On one corner of a machine table an M12 screw holds a plate down on a post. The screw's wide cap would collide with a block that moves past just above the plate, so the cap has to sit higher.

- Lower seat: the plate's top face, with a 13.5 mm hole for the screw.
- Upper seat: the cap's flat underside, 57 mm across, which must clear the moving block.
- Moving block: its top is 48.5 mm above the plate; its side passes 10.5 mm from the screw's axis.
- Screw: M12 x 90, right through, tightened to 20 kN. It also passes 12.7 mm of plate and 6.5 mm of cap, and needs at least 18 mm of thread in the post.
- Dry indoor use.
- One per machine, 12 a year.

This is a tube in compression whose outside is squeezed between two limits. The block passes 10.5 mm from the axis, so a diameter of 20 mm leaves 0.5 mm. The bore of 13.5 mm is the normal clearance hole for M12, and the wall comes out at 3.25 mm.

The ends have 0.5 mm chamfers, which leave a ring from 13.5 to 19 mm: 140 mm². At 20 kN that is 143 MPa, so 6061-T6 is strong enough.

The length of 52 mm lifts the cap 3.5 mm clear of the block's top and leaves the screw 90 - 71.2 = 18.8 mm of thread. The gap at the side is small, so the spacer must be centred on the screw's line before the screw is tightened. It is made from drawn 20 mm bar, which needs no turning outside: it is only faced, chamfered and drilled.

The part in FreeCAD (millimetres):

```python
"""Cap spacer."""

import FreeCAD as App
import Part
from FreeCAD import Vector

LEAD = 0.5  # lead-in of seats and shaft ends
METRIC = {4: (0.7, 4.5, 8, 7, 3), 5: (0.8, 5.5, 9.5, 8.5, 4), 6: (1, 6.6, 11, 10, 5), 8: (1.25, 9, 14.5, 13, 6),
          10: (1.5, 11, 17.5, 16, 8), 12: (1.75, 13.5, 20, 18, 10)}
CAP_SPACER_D, CAP_SPACER_L = 20, 52


def rod(d, length):
    cylinder = Part.makeCylinder(d / 2, length)
    rims = [e for e in cylinder.Edges if isinstance(e.Curve, Part.Circle)]
    return cylinder.makeChamfer(LEAD, rims)


def tube(bore, d, length):
    return rod(d, length).cut(Part.makeCylinder(bore / 2, length + 2, Vector(0, 0, -1)))


spacer = tube(METRIC[12][1], CAP_SPACER_D, CAP_SPACER_L)

result = spacer
Part.show(result)
```
